Inside the arm of an eye laser, an ultraviolet beam crosses a space full of cables and circuit boards. It needs a closed way between two optic holders.

- Holders face each other on one axis, 25 mm above the arm's floor. Each has a 25.5 bore, 6 deep; the bottoms of the bores are 417 apart.
- Behind these bores the beam's way is 22 in diameter.
- Floor ribs rise 8 mm; boards start 20 mm to each side of the axis.
- No load but its own weight.
- Dust and stray light must stay out of and in the beam's path respectively.
- 60 a year.

Stock tube does this job with one saw cut at each end. One-inch aluminium tube measures 25.4, so it enters the 25.5 bores with 0.05 all round for adhesive, and needs no turning. Drawn tube may come 0.1 over size, though, and would then jam: each bar must be gauged before it is sawn, and only those up to 25.45 used.

The length is 416, half a millimetre short at each end, so the holders seat on the floor and not on the tube. The 2 mm wall leaves a bore of 21.4, close to the 22 of the holders, and is stiff enough to handle without dents.

At 12.7 from its axis the tube stays 7 mm off the boards and 4 mm above the ribs. It is black anodised, which soaks up stray ultraviolet and leaves no paint to flake into the beam.

CAD program (build123d, mm):

```python
"""Beam tube. It runs along x from the origin; its axis, at z = 0, lies 25 above the arm's floor."""

from build123d import *

RIGHT = (1, 0, 0)
CUT = Mode.SUBTRACT
OPTIC = 25.4
OPTIC_T = 6
TUBE_FROM = 85
TUBE_TO = 490


def rods(d, spots, way, length, mode=Mode.ADD):
    add([Solid.make_cylinder(d / 2, length, Plane(p, z_dir=way)) for p in spots], mode=mode)


def holes(d, spots, way, depth):
    rods(d, spots, way, depth, CUT)


def round_tube(d, wall, start, end):
    rods(d, [(start, 0, 0)], RIGHT, end - start)
    holes(d - 2 * wall, [(start, 0, 0)], RIGHT, end - start)


with BuildPart() as part:
    round_tube(OPTIC, 2, 0, TUBE_TO - TUBE_FROM + 2 * OPTIC_T - 1)

result = part.part
```
